Inside a starter's solenoid, a copper ring bridges two battery terminals. The ring rides on a 4 mm brass rod that is connected to earth, and this bush must keep the two apart.

The ring has a 7.4 mm hole and is 2.5 mm thick. On the side away from the terminals, a steel coil spring round the rod, 7 mm outside diameter, pushes the ring toward them through the bush, with 24 N at first and 38 N when the contacts are closed. The rod slides on through the bush by 1.5 mm each time. A separate insulating washer covers the ring's other side. The two terminals may wear unevenly, and the ring must still touch both.

The contacts switch about 350 A and spark. 200,000 a year.

Sparks close by rule out nylon, which would melt, so the bush is compression-moulded phenolic.

It is a sleeve with a flange. The sleeve fits the ring's hole and is 2.5 mm long, as thick as the ring, with a wall of about 1.4 mm between ring and rod. It is 7.0 to 7.1 mm across in the 7.4 mm hole; that looseness lets the ring tilt and settle on both terminals. The bore is about 4.2 mm, so the rod slides freely.

The flange is 12 mm across and 2 mm thick, and the spring pushes on it. From the ring round its edge to the spring is a path of 2 + 2.5 = 4.5 mm, ample for 12 V with copper dust about. The shortest path is at the sleeve's free end, which is flush with the ring: there only the wall's 1.4 mm parts ring and rod, and the loose insulating washer doesn't seal it. That is enough for 12 V while clean, but copper dust could bridge it, so the switching-life test must end with a measurement of the insulation between ring and rod.

The mould parts under the flange, with slight draft on sleeve and rim.

The model, in CadQuery:

```python
"""Contact bush."""

import cadquery as cq

CONTACT_ROD_D = 4
BUSH_FLANGE = 2
CONTACT = (7.4, 24, 2.5)

r, t = CONTACT_ROD_D / 2 + 0.1, CONTACT[2]

# half section as (r, z), turned about the Z axis
result = (
    cq.Workplane("XZ")
    .polyline(
        [
            (r, 0),
            (CONTACT[0] / 2 - 0.2, 0),
            (CONTACT[0] / 2 - 0.15, t),
            (6, t),
            (5.95, t + BUSH_FLANGE),
            (r + 0.05, t + BUSH_FLANGE),
        ]
    )
    .close()
    .revolve(360, (0, 0, 0), (0, 1, 0))
)
```
